The cross piece of a camera yoke on an explosion-proof robot: it turns with the pan spindle and carries an upright cheek at each end.

Datum: pan axis, and the fixed pedestal's top face at z = 0, mm.
- Spindle: shoulder 40 across at z = 4; hollow nose 15.9 across up to z = 10; four M5 threads on a 30 circle.
- Cheeks: inner faces 136 apart, 96 wide. Each has two M5 screws 72 apart at z = 13, two 4 mm dowels 44 apart at z = 20, and a tube 10.9 across, entering up to 14, at z = 18.5.
- Two leads with plugs 7 across pass from the spindle to the tubes.
- Above, the head swings down to z = 38.
- Joints are flame paths for a 10 bar test; no screw may open the inside.
- 6.5 kg of yoke and head; rain.
- 60 a year.

Everything meets in this block, so it is milled from one piece of 6061, 136 × 90 × 24, with the cheeks' holes cut from both ends. It clears the pedestal by 2 and the swinging head by 12.

Below, a recess 2 deep centres the spindle's shoulder, and a 16 mm bore takes its nose. Nose and shoulder together make the flame path. That bore stops 3 short of the top, so the room stays closed. From it an 8.5 mm way runs to each end, wide enough for the 7 mm plugs, and opens into an 11 mm seat for the tube.

The four spindle screws go down from above, sunk 6, outside the bore. The cheeks' threads are blind. Dowel holes are reamed 0.02 under size, so the pins stay in the bridge when a cheek comes off.

The block itself has no seal ring against rain. With dry joints, water in the sunk screw holes stands at least 10 above the nose's end, and can creep past the shoulder into the spindle. So shoulder, nose and both tubes are set in non-hardening grease, kept out of the threads, and the screw holes are filled with it over the heads once these are tight. It is renewed whenever a joint has been opened.

The model, in CadQuery:

```python
"""Bridge."""

import cadquery as cq

PITCH = {3: 0.5, 4: 0.7, 5: 0.8, 6: 1, 8: 1.25, 10: 1.5, 12: 1.75}
CLEAR = {3: 3.4, 4: 4.5, 5: 5.5, 6: 6.6, 8: 9, 10: 11, 12: 13.5}
SINK = {3: 6.5, 5: 9.5, 6: 11, 8: 14}
SLIP = 0.05  # play of a pilot
UNDER = 0.02  # how much smaller aluminium is reamed for a dowel pin
SEAL = (40, 62, 7)
BRIDGE = (136, 90, 24)
BRIDGE_PCD = 30
BRIDGE_SCREWS = (72, 11)
WAY_Z = 16.5
WAY_D = 8.5
BRIDGE_DOWELS, CHEEK_DOWEL = (44, 18), (4, 12)
SPINDLE_NOSE = (16, 6)
WAY_TUBE = (11, 8, 27)
TUBE_SEAT = 14


def tapped(work, d, depth, pitch=None):
    """A blind thread, with its core hole two and a half pitches deeper."""
    pitch = pitch or PITCH[d]
    return work.cboreHole(round(d - pitch + 0.001, 1), d, depth, depth + 2.5 * pitch)


DOWEL_DEEP = CHEEK_DOWEL[1] / 2 + 1.5


def make_bridge():
    """The yoke's cross piece; the leads come up its middle and run out to both cheeks. z = 0 is its underside, 2 above the pedestal's top face.
    Spindle and tubes are set in non-hardening grease, which also fills the sunk screw holes over the heads."""
    length, width, high = BRIDGE
    underside = cq.Workplane(cq.Plane((0, 0, 0), (1, 0, 0), (0, 0, -1)))
    top = cq.Workplane("XY", origin=(0, 0, high))
    bridge = (
        cq.Workplane("XY")
        .box(length, width, high, centered=(True, True, False))
        .copyWorkplane(underside)
        .pushPoints([(0, 0)])
        .cboreHole(SPINDLE_NOSE[0], SEAL[0] + SLIP, 2, WAY_Z + 4.5)
        .copyWorkplane(top)
        .polarArray(BRIDGE_PCD / 2, 45, 360, 4)
        .cboreHole(CLEAR[5], SINK[5], 6)
    )
    for s in (1, -1):
        end = cq.Workplane(cq.Plane((s * length / 2, 0, 0), (0, s, 0), (s, 0, 0)))
        bridge = (
            bridge.copyWorkplane(end)
            .pushPoints([(0, WAY_Z)])
            .cboreHole(WAY_D, WAY_TUBE[0], TUBE_SEAT, length / 2)
        )
        bridge = tapped(
            bridge.pushPoints([(u * BRIDGE_SCREWS[0] / 2, BRIDGE_SCREWS[1]) for u in (1, -1)]), 5, 16
        )
        bridge = bridge.pushPoints(
            [(u * BRIDGE_DOWELS[0] / 2, BRIDGE_DOWELS[1]) for u in (1, -1)]
        ).hole(CHEEK_DOWEL[0] - UNDER, DOWEL_DEEP)
    return bridge


result = make_bridge()
```
